The stainer's touchscreen stands 9 mm proud of its steel console, with bare edges. Design a surround that protects those edges. It should carry on as one band over the console's nose and back along the top.

The console slopes back 12° from a crease. Count s up the slope from that crease, and x from the screen's centre line.

- Screen: 242 x 184 mm with 4 mm corners, centred at s 206.
- The slope is flat to s 320, then turns with a 40 mm outside radius into the level top. The top is flat for another 513 mm, to the rear edge.
- The console reaches x ±149.
- A light strip shows through a slot from s 54 to 62 and must stay visible.
- Two screw heads, 5.7 mm across, sit on the top at x -143 and must stay accessible.

Users rest their hands on it. It is indoors, outside the solvent chamber, and the console warms and cools with the room. We make 200 machines a year, with one surround each.

The screen stands out 9 mm, so I make the surround 10 mm thick. With the 0.6 mm of tape under it, its face is then 1.6 mm above the glass, and a knock at the screen's edge lands on the surround first.

At 200 a year a mould would not pay back. The part is cut from flat ABS sheet and bent hot over a form, with a 40 mm inside radius that matches the console's nose.

The opening is 243 x 185 mm and leaves 0.5 mm round the screen. The band is 276 mm wide, which gives 16.5 mm beside the screen and keeps the edge 2 mm clear of the screw heads. Its lower edge is at s 74, 12 mm above the light slot, with 20 mm corner radii. Above the screen 22 mm stay flat before the bend, so the opening is not distorted. The band ends 28 mm short of the console's rear edge.

It is held by 0.6 mm acrylic foam tape. ABS grows more with heat than steel does, and the tape can shear to allow it.

Square edges would be too sharp for resting hands, so the outer edges of the face are rounded to 2 mm. Those round the screen are rounded to only 1 mm, so that the opening's wall still ends 0.6 mm above the glass. The rounded edges are polished before the surround is fitted.

The part in build123d (millimetres):

```python
"""Bezel, drawn in its place on the machine: x from the cabinet's left side, y back from its front, z up from the bench.

The brief's crease is at y 0, z 255, and the screen's centre line at x 1049.
"""

from math import cos, radians, sin, tan
from build123d import *

D = 620
H = 600
T = 1.52
CREASE, LEAN, NOSE = 255, 12, 40  # the front stands upright, leans back, and rounds into the top
CONSOLE_X, BEZEL_W, BEZEL_T, BEZEL_LOW = 1049, 276, 10, 74  # heights on the slope count from the crease
SCREEN_W = 242
SCREEN_H = 184
SCREEN_UP = 206
X = Vector(1, 0, 0)
CUT = Mode.SUBTRACT
SLOPE = Plane((0, 0, CREASE), X, (0, -cos(radians(LEAN)), sin(radians(LEAN))))


def front(z, inset=0):
    return max(inset, (z - CREASE) * tan(radians(LEAN)) + inset / cos(radians(LEAN)))


def skin(inset, low, end):
    """The cabinet's side view (y, z) from the rear of the top down the front, inset from its outer face."""
    line = [(end, H - inset), (front(H - inset, inset), H - inset), (inset, CREASE - inset * tan(radians(LEAN / 2)))]
    return line[:2 + (low < CREASE)] + [(front(low, inset), low)]


def strip(plane, points, length, t=T, radii=()):
    """Folded sheet on the left of a line of points. Inside radii are one thickness, unless radii gives the line's own."""
    left = [(b[0] - a[0]) * (c[1] - b[1]) > (b[1] - a[1]) * (c[0] - b[0]) for a, b, c in zip(points, points[1:], points[2:])]
    with BuildSketch(plane) as section:
        with BuildLine():
            FilletPolyline(*points, radius=[*radii, *[t + t * turn for turn in left[len(radii):]]])
            offset(amount=t, side=Side.LEFT)
        make_face()
    add(Solid.extrude(section.sketch.face(), plane.z_dir * length))


low = CREASE + BEZEL_LOW * cos(radians(LEAN)) + BEZEL_T * sin(radians(LEAN))
with BuildPart() as p:
    strip(Plane.YZ.offset(CONSOLE_X - BEZEL_W / 2), skin(-BEZEL_T, low, D - 30), BEZEL_W, BEZEL_T, [NOSE + BEZEL_T])
    fillet([e for e in p.edges().sort_by(Axis.Z) if abs(e.length - BEZEL_T) < 0.01][:2], 20)
    ends = p.edges().filter_by(Axis.X).sort_by(Axis((0, 0, 0), (0, 1, 1)))
    fillet([ends[0], ends[-1]], 2)  # the face's lower and rear edges; from the lower one it runs on along both sides
    with BuildSketch(SLOPE), Locations((CONSOLE_X, SCREEN_UP)):
        RectangleRounded(SCREEN_W + 1, SCREEN_H + 1, 4.5)
    extrude(amount=BEZEL_T, mode=CUT)
    face = p.faces().sort_by(Axis((0, 0, 0), SLOPE.z_dir))[-1]
    fillet(face.inner_wires()[0].edges(), 1)  # round the screen; more than 1.6 would sink below the glass

result = p.part
```
